The water end of a three-plunger pump leads supply water to the plungers and delivers it at up to 350 bar; its datum is the middle plunger's axis at the rear face, which eight M10 × 100 screws, 21 and 63 mm to each side and 20 mm above and below, pull against the crankcase. The 18 mm plungers are 42 mm apart, with 15 mm heads that reach 71 mm forward, and round each sit a 36 mm seal case entering 26 mm, a 34 mm ring 6 mm thick ahead of it, and a 26 mm seal whose back is at 37 mm; seepage round the seal case must return to the inlet. Each plunger needs two valve sets, 25 mm across, in pockets 34 mm deep under M30 × 1.5 plugs with heads 41 mm across and 17 mm high; G3/4 inlets and G1/2 outlets open on both sides, the frame's deck lies 65 mm below the axis, and 4,000 are made a year.

Water, pressure and many drillings point to hot-forged CW617N brass: dense, easily cut, and close to shape. The dies part through the ports, with 3 degrees of draft, but only 1.5 to 2.6 on the flat sides beside the plungers and on top of the deck.

The discharge valves stand upright, with their plugs on a deck 63 mm above the axis. Inlet valves mirrored below would end at 80 mm, under the frame's deck, so they lie level and open to the front. The forging round them still reaches 65 mm below the axis where the dies part, which alone would leave no gap to the frame's deck for flash or forging tolerance. Its underside is therefore milled flat at 64 mm below the axis, 1 mm clear of the deck. One 11 mm drilling from each discharge pocket crosses the 20 mm plunger chamber and ends in the inlet pocket. Straight galleries, 10 mm for discharge and 16 mm for supply, run from side to side.

The thinnest wall round a discharge plug is about 6.4 mm, which gives 35 × 15.55/6.4 = 85 MPa on average. The 6 mm webs between the 36 mm bores see only supply pressure.

A 3 mm drilling at 45 degrees returns the seepage. It starts on a 5 mm spot face, so the drill does not wander.

CAD program (CadQuery, mm):

```python
"""Manifold. x runs to the rear and z up, from a point on the middle plunger's axis 131 mm behind the rear face."""

import math
import cadquery as cq

PITCH = 42
LANES = (-PITCH, 0, PITCH)
G12 = 20.955
G34 = 26.441
G12_CORE, G34_CORE = 19, 24.5
LEAD = 1.2
CASE_FRONT = -131
REGISTER = 4
GLAND_W, GLAND_DEPTH = 2.7, 1.65  # groove for a 2 mm O-ring
SEAL_CASE_D = 36
SEAL_CASE_L = 30
STACK_PLAY = 0.2
V_SEAL_D = 26
V_GROOVE = 6
WEEP_T = 6
WEEP_SPIGOT = 3
PRESSURE_T = 2
SEAL_CASE_X = CASE_FRONT + REGISTER
WEEP_X = SEAL_CASE_X - SEAL_CASE_L
PRESSURE_X = WEEP_X - WEEP_T - WEEP_SPIGOT
STACK_DEPTH, V_SEAL_DEPTH = CASE_FRONT - WEEP_X + WEEP_T + STACK_PLAY, CASE_FRONT - PRESSURE_X + PRESSURE_T + V_GROOVE
FORGE_STOCK, FORGE_DRAFT = 1.5, 3
FACE_X, HEAD_SIDE, HEAD_TOP, HEAD_R = -211, 71, 61.5, 8
OUT_X, IN_X, PORT_Z, PORT_Y, OUT_D, IN_D, PORT_TAP = -178, -162, 43, 84, 38, 40, 17
VALVE_X, DECK_Z, DECK_REAR, COLUMN_D = -192, 63, -165, 45
PORT_BLEND = 4  # constant radius at the roots of the ports
PORT_SINK = 0.8  # ISO 1179 ports, with flat faces for the sealing rings
LOW_Z, LOW_X, LOW_D, LOW_FRONT, SPOT_D = -40, -209, 50, -213, 43
UNDERSIDE_Z = -64  # milled 1 mm clear of the frame's deck, which the forging would touch
PAD_D, PAD_X = 30, -214.5
SCREW_Z = 20
SCREW_SEAT = -205.5
SCREW_BOSS = 24
SCREW_FRONT = -214
SCREWS = [(k * PITCH / 2, z) for k in (-3, -1, 1, 3) for z in (-SCREW_Z, SCREW_Z)]
CHAMBER_D, CHAMBER_X, RISER_D, RISER_X = 20, -204, 11, -189
OUT_GALLERY, IN_GALLERY = 10, 16
RETURN_D, RETURN_L, RETURN_X, RETURN_ANGLE = 3, 28, -144, 45
RETURN_SPOT_D, RETURN_SPOT_DEPTH = 5, 3  # spot face in the bore's wall, on which the slanting drill starts square
POCKET_D, POCKET_L, POCKET_LAND, VALVE_BORE = 25, 34, 6, 15
PLUG_D = 30
PLUG_PITCH = 1.5
PLUG_TAP = 18.5
PLUG_NECK_D = 27.8
PLUG_GLAND_D = PLUG_NECK_D + 2 * GLAND_DEPTH
PLUG_LEAD = 0.6


def tan(degrees):
    return math.tan(math.radians(degrees))


def turned(profile, angle=360):
    """A solid of revolution about z, from (radius, z) corners."""
    return cq.Workplane("XZ").polyline(profile).close().revolve(angle, (0, 0), (0, 1))


def bores(*steps):
    """A stepped hole down from z = 0, from (diameter, depth) pairs."""
    tops = [0, *(depth for d, depth in steps)]
    return turned([(0, 0), *((d / 2, -z) for (d, depth), top in zip(steps, tops) for z in (top, depth)), (0, -tops[-1])])


def lead_in(d, depth, z=0):
    """The 30 degree chamfer at the mouth of a bore that runs down from z."""
    return turned([(0, z), (d / 2 + depth * tan(30), z), (d / 2, z - depth), (0, z - depth)])


def placed(tool, places):
    """Copies of a solid, one at each place."""
    return cq.Workplane().newObject([tool.val().moved(place) for place in places])


def joints(both, *parts):
    """The edges along which joined parts meet: those that lie on no edge of the parts."""
    old = cq.Compound.makeCompound([e for part in parts for e in part.edges().vals()])
    return both.edges().filter(lambda e: cq.Vertex.makeVertex(*e.positionAt(0.5).toTuple()).distance(old) > 0.01)


def blended(body, bosses, radius):
    """Bosses joined to a body with a fillet all round their roots."""
    return joints(body.union(bosses), body, bosses).fillet(radius)


def across(x, points, facing=-1):
    """Places on a plane that faces front (-1) or rear (1), given by (y, z)."""
    return [cq.Location(cq.Plane((x, y, z), (0, 1, 0), (facing, 0, 0))) for y, z in points]


def half_outline(arcs, x, inset):
    """Half a section in (y, z), clockwise from its top to its bottom on y = 0.

    Each arc is (y, z, radius, direction of the outward normal at its end); hollow arcs have a negative radius.
    """
    here, start = (0, arcs[0][1] + arcs[0][2] - inset), 90
    outline = cq.Workplane("YZ", origin=(x, 0, 0)).moveTo(*here)
    for y, z, radius, end in arcs:
        r = radius - inset
        first, middle, last = [
            (y + r * math.cos(math.radians(a)), z + r * math.sin(math.radians(a))) for a in (start, (start + end) / 2, end)
        ]
        if math.dist(here, first) > 1e-6:
            outline = outline.lineTo(*first)
        outline = outline.threePointArc(middle, last)
        here, start = last, end
    if here[0] > 1e-6:
        outline = outline.lineTo(0, here[1])
    return outline.close().val()


def drawn(arcs, parting, end):
    """A symmetrical section in (y, z) on the parting, drafted along x to its end."""
    inset = abs(end - parting) * tan(FORGE_DRAFT)
    half = cq.Workplane(obj=cq.Solid.makeLoft([half_outline(arcs, parting, 0), half_outline(arcs, end, inset)], True))
    return half.union(half.mirror("XZ"))


def strung(circles, radii):
    """Arcs clockwise round a row of circles (y, z, r), with a fillet in each hollow between them."""
    arcs = []
    for (y0, z0, r0), (y1, z1, r1), r in zip(circles, circles[1:], radii):
        d = math.dist((y0, z0), (y1, z1))
        along = (d**2 + (r0 + r) ** 2 - (r1 + r) ** 2) / (2 * d)
        off = math.sqrt((r0 + r) ** 2 - along**2)
        y = y0 + (along * (y1 - y0) - off * (z1 - z0)) / d
        z = z0 + (along * (z1 - z0) + off * (y1 - y0)) / d
        arcs.append((y0, z0, r0, math.degrees(math.atan2(z - z0, y - y0))))
        arcs.append((y, z, -r, math.degrees(math.atan2(z - z1, y - y1))))
    return [*arcs, (*circles[-1], -90)]


def port_barrel(x, z, d, start=0, angle=360):
    end = PORT_Y + FORGE_STOCK
    barrel = turned([(0, end + 2.5), (1, end + 2.5), (d / 2, end), (d / 2, -end), (1, -end - 2.5), (0, -end - 2.5)], angle)
    return placed(barrel, [cq.Location((x, 0, z), (90, 0, 0)) * cq.Location((0, 0, 0), (0, 0, 1), start)])


def port_half(body, x, z, d):
    """One die's half of a body, with the barrel of two ports blended into it."""
    barrel = port_barrel(x, z, d, -90 if body.val().Center().x > x else 90, 180)
    roots = joints(body.union(barrel), body, barrel)
    return roots.filter(lambda e: abs(e.Center().y) > PITCH and abs(e.Center().x - x) > 0.01).fillet(PORT_BLEND)


def valve_deck():
    """The three discharge columns, with the upper screw bosses and the outlets' front half."""
    r, column, hollow = SCREW_BOSS / 2, COLUMN_D / 2, 5
    draft = math.radians(FORGE_DRAFT)
    tangent_x, tangent_y = VALVE_X - column * math.sin(draft), PITCH + column * math.cos(draft)
    far_x, far_y = tangent_x + 2 * column, tangent_y + 2 * column * tan(FORGE_DRAFT)
    # fillets in the hollows between the columns
    depth = math.sqrt((column + hollow) ** 2 - (PITCH / 2) ** 2)
    touch_x = VALVE_X - depth * column / (column + hollow)
    touch_y = PITCH / 2 * column / (column + hollow)
    hollow_x, front = VALVE_X - depth + hollow, VALVE_X - column
    columns = (
        cq.Workplane("XY")
        .moveTo(far_x, -far_y)
        .lineTo(tangent_x, -tangent_y)
        .threePointArc((front, -PITCH), (touch_x, touch_y - PITCH))
        .threePointArc((hollow_x, -PITCH / 2), (touch_x, -touch_y))
        .threePointArc((front, 0), (touch_x, touch_y))
        .threePointArc((hollow_x, PITCH / 2), (touch_x, PITCH - touch_y))
        .threePointArc((front, PITCH), (tangent_x, tangent_y))
        .lineTo(far_x, far_y)
        .close()
        .extrude(DECK_Z + 10)
    )
    boss = turned([(0, -20), (r + 20 * tan(FORGE_DRAFT), -20), (r - 45 * tan(FORGE_DRAFT), 45), (0, 45)])
    bossed = blended(columns, placed(boss, across(OUT_X, SCREWS[1::2])), 4)
    ported = blended(columns, port_barrel(OUT_X, PORT_Z, OUT_D), 6)
    limits = (
        cq.Workplane("XZ")
        .polyline([(OUT_X, DECK_Z + 2), (SCREW_FRONT, DECK_Z + 1), (SCREW_FRONT, SCREW_Z - r + 1), (FACE_X + 1, SCREW_Z - r - 3), (OUT_X, SCREW_Z - r - 3)])
        .close()
        .extrude(2 * PORT_Y, both=True)
    )
    return bossed.union(ported).intersect(limits)


def rear_block(parting, rear):
    """The block behind the parting, above the plungers, with the ribs of the outer screws."""
    (y, z), r, blend = SCREWS[-1], SCREW_BOSS / 2, 3
    out = HEAD_SIDE + blend - y
    up = math.sqrt((r + blend) ** 2 - out**2)
    arcs = [
        (HEAD_SIDE - HEAD_R, HEAD_TOP - HEAD_R, HEAD_R, 0),
        (y + out, z + up, -blend, math.degrees(math.atan2(up, out))),
        (y, z, r, -90),
    ]
    slope = tan(FORGE_DRAFT)
    below = (
        cq.Workplane("XZ")
        .polyline([(parting - 10, 0), (rear + 10, 0), (rear + 10, PANEL_EDGE + (rear + 10 - parting) * slope), (parting - 10, PANEL_EDGE - 10 * slope)])
        .close()
        .extrude(2 * HEAD_SIDE, both=True)
    )
    return drawn(arcs, parting, rear).cut(below)


def chamber_pad():
    """The round pad in front of a plunger, blended into the face."""
    r, height = PAD_D / 2, FACE_X - PAD_X
    pad = turned([(0, -1), (r + 3, -1), (r + 3, 0), (r + 1, 0), (r, height), (0, height)])
    return pad.edges("%CIRCLE").filter(lambda e: e.radius() < r + 2).fillet(1.5)


PANEL_EDGE = 12
PARTING = [(OUT_X, SCREW_Z), (OUT_X, PANEL_EDGE - 3), (IN_X, 3 - PANEL_EDGE), (IN_X, -SCREW_Z)]


def manifold_forging():
    """The dies part through the outlets above and through the inlets below."""
    rear = CASE_FRONT + FORGE_STOCK
    lobe, outer_lobe = [(y, LOW_Z, LOW_D / 2) for y in (0, PITCH)]
    boss, outer_boss = [(y, -SCREW_Z, SCREW_BOSS / 2) for y in (PITCH / 2, 3 * PITCH / 2)]
    inlets = strung([lobe, boss, outer_lobe, outer_boss, outer_lobe, lobe], [2, 2, 2, 6, 6])
    low = drawn(inlets, IN_X, LOW_FRONT).faces("<X").edges().fillet(1)

    sections = []
    for x, z in PARTING:  # the middle, round the plungers
        half = [(FACE_X, HEAD_SIDE - 1.6), (x, HEAD_SIDE - 0.1), (rear, HEAD_SIDE - 1.4)]
        corners = [*half[::-1], *[(a, -b) for a, b in half]]
        sections.append(cq.Wire.makePolygon([cq.Vector(a, b, z) for a, b in corners], close=True))
    middle = cq.Workplane(obj=cq.Solid.makeLoft(sections, True))

    # the deck runs on behind the parting
    step = (
        cq.Workplane("YZ", origin=(OUT_X, 0, DECK_Z + 2 - 12 / 2))
        .rect(2 * PITCH + COLUMN_D - 2, 12)
        .extrude(DECK_REAR - OUT_X, taper=FORGE_DRAFT)
    )
    return (
        middle.union(valve_deck())
        .union(step)
        .union(port_half(low, IN_X, -PORT_Z, IN_D))
        .union(port_half(rear_block(OUT_X, rear), OUT_X, PORT_Z, OUT_D))
        .union(port_half(rear_block(IN_X, rear), IN_X, PORT_Z, IN_D).mirror("XY"))
        .union(placed(chamber_pad(), across(FACE_X, [(y, 0) for y in LANES])))
    )


def inlet_places():
    """Mouths of the three inlet pockets."""
    return across(LOW_X, [(y, LOW_Z) for y in LANES])


def valve_places():
    """Mouths of the three inlet and three discharge pockets."""
    return inlet_places() + [cq.Location((VALVE_X, y, DECK_Z)) for y in LANES]


# milled faces
milled = cq.Workplane("XY", origin=(CASE_FRONT - 100, 0, UNDERSIDE_Z)).box(100, 2 * PORT_Y, DECK_Z - UNDERSIDE_Z, centered=(False, True, False))
head = manifold_forging().intersect(milled)

spot_face = cq.Workplane("XY").circle(SPOT_D / 2).extrude(10)
for place in inlet_places():
    head = head.cut(placed(spot_face, [place]))
head = head.cut(placed(bores((VALVE_BORE, IN_X - LOW_X)), inlet_places()))

pocket = bores((PLUG_GLAND_D, GLAND_W), (PLUG_D, PLUG_TAP), (PLUG_D - PLUG_PITCH, POCKET_L - POCKET_LAND), (POCKET_D, POCKET_L))
for tool in (pocket, lead_in(PLUG_GLAND_D, PLUG_LEAD), lead_in(POCKET_D, 1, POCKET_LAND - POCKET_L)):
    head = head.cut(placed(tool, valve_places()))

plunger_bore = bores((SEAL_CASE_D, STACK_DEPTH), (V_SEAL_D, V_SEAL_DEPTH), (CHAMBER_D, CASE_FRONT - CHAMBER_X))
for tool in (plunger_bore, lead_in(SEAL_CASE_D, LEAD), lead_in(V_SEAL_D, LEAD, -STACK_DEPTH)):
    head = head.cut(placed(tool, across(CASE_FRONT, [(y, 0) for y in LANES], facing=1)))

# joins both valves to the chamber
risers = (
    cq.Workplane("XY", origin=(0, 0, DECK_Z - POCKET_L))
    .pushPoints([(RISER_X, y) for y in LANES])
    .circle(RISER_D / 2)
    .extrude(-(DECK_Z - POCKET_L - LOW_Z))
)
head = head.cut(risers)

# seepage returns to the inlet
return_places = [cq.Location((RETURN_X, y, -SEAL_CASE_D / 2), (0, RETURN_ANGLE, 0)) for y in LANES]
return_drill = cq.Workplane("XY").circle(RETURN_D / 2).extrude(-RETURN_L)
return_spot = cq.Workplane("XY").circle(RETURN_SPOT_D / 2).extrude(RETURN_SPOT_DEPTH, both=True)
head = head.cut(placed(return_drill, return_places)).cut(placed(return_spot, return_places))

screws = cq.Workplane("YZ", origin=(SCREW_SEAT, 0, 0)).pushPoints(SCREWS)
head = head.cut(screws.circle(8.5).extrude(-12))
head = head.cut(screws.circle(5.5).extrude(CASE_FRONT - SCREW_SEAT))

for x, z, d, core, gallery in ((OUT_X, PORT_Z, G12, G12_CORE, OUT_GALLERY), (IN_X, -PORT_Z, G34, G34_CORE, IN_GALLERY)):
    ports = [cq.Location(cq.Plane((x, sign * PORT_Y, z), (1, 0, 0), (0, sign, 0))) for sign in (-1, 1)]
    head = head.cut(placed(bores((d, PORT_TAP), (core, PORT_TAP + 3), (gallery, PORT_Y)), ports))
    sink = turned([(0, 0), (d / 2 + PORT_SINK, 0), (d / 2, -PORT_SINK), (0, -PORT_SINK)])
    head = head.cut(placed(sink, ports))

result = head
```
